Between the suction duct of a robot vacuum cleaner and the dust bin above it, the air needs a soft joint that seals afresh each time the owner drops the bin in. The duct's top edge is the datum: outside it measures 61.2 x 16.2 mm with 4.6 mm corners, inside 58 x 13, and the bin's flat underside comes to rest 7 above it, round an opening of 60.3 x 15.3. The joint passes through a hole of 64.6 x 19.6 in the well's floor, faces about 550 Pa, and must not lift a bin that weighs some 100 g empty. Supply 60,000 a year.

The empty bin weighs only 1 N, so the seal has to give way by bending, not by being squashed. A thin lip of TPE does that. It stands 7.5 mm above the duct, and the bin folds it down by 0.5 mm. Reckoned as a beam, 150 mm long round the duct, lip and neck would take at least 0.5 N for each MPa of the TPE's modulus if they were folded by 0.8 mm. At 50 Shore A, about 2.5 MPa, that is 1.25 N, which lifts the empty bin. So the TPE is no harder than 30 Shore A, about 1.1 MPa, and the fold is only 0.5 mm: 0.5 x 1.1 x 0.5 / 0.8 gives at least 0.34 N. The corners, which must stretch, add to that, so the first samples must show that the empty bin still settles.

The lip flares outward by 1.4 mm over its last 2.2 mm, so it folds outward on to the bin's underside and not into the opening. Its wall thins from 1.1 mm at the neck to 0.75 mm. At its widest the free lip is 63.1 x 18.1 mm, which clears the hole in the well by 0.75 mm a side. Folded by 0.8 mm, though, it would spread by at least 0.8 mm a side and meet the hole's edge, where the bin can pinch it. Folded by 0.5 mm, it spreads by about 0.6 mm as it tilts, and by some 0.3 mm more as the neck bends outward under it. That makes 0.9 mm, still more than the 0.75 mm there is, so the well's designer is asked to widen the hole by 0.5 mm a side, to 65.6 x 20.6 mm. That would leave the folded lip 0.35 mm a side. The hole must be widened before the joint is used: until then the folded lip still meets its edge, and the bin can pinch it. The model below leaves out the well.

Below, a sleeve 4 mm deep is moulded 0.3 mm smaller than the duct and stretches over it. It needs no glue. A step rests on the duct's edge and fixes the height. The bore above the duct is slightly wider than the duct, so rising dust meets no ledge.

The neck is narrower than the sleeve below it and the lip above it, so the outside is moulded in two halves that open sideways, and the cores draw up and down. The upper core forms the lip's inner edge, which does the sealing, so the seams and their flash stay on the outside.

The model, in build123d:

```python
"""Throat. Centred on the duct; z = 0 is the ground under the robot, and the duct's top edge lies at DUCT_Z."""

from functools import cache
from build123d import *

THIN = 1.6
RIB = 1.2
DUCT = (58, 13, 3)
DUCT_Z = 20
THROAT_Z = 27.5  # of the free lip; the bin folds it down to 27
CUT = Mode.SUBTRACT


def oblong(w, l, r, grow=0):
    with BuildSketch() as plan:
        if r:
            RectangleRounded(w + 2 * grow, l + 2 * grow, r + grow)
        else:
            Rectangle(w + 2 * grow, l + 2 * grow)
    return plan.sketch


@cache
def make_throat():
    """A soft sleeve, stretched over the duct; its thin lip flares out, and folds under the bin. TPE, 30 Shore A at most."""
    with BuildPart() as throat:
        extrude(Pos(0, 0, DUCT_Z - 4) * oblong(*DUCT, 2.8), amount=4 + RIB)
        for neck, waist, lip, mode in ((1.3, 1.15, 2.55, Mode.ADD), (0.2, 0.4, 1.8, CUT)):
            for grow, z in ((neck, DUCT_Z), (waist, THROAT_Z - 2.2), (lip, THROAT_Z)):
                with BuildSketch(Plane.XY.offset(z)):
                    add(oblong(*DUCT, grow))
            loft(ruled=True, mode=mode)
        extrude(Pos(0, 0, DUCT_Z - 5) * oblong(*DUCT, THIN - 0.15), amount=5, mode=CUT)
    return throat.part


result = make_throat()
```
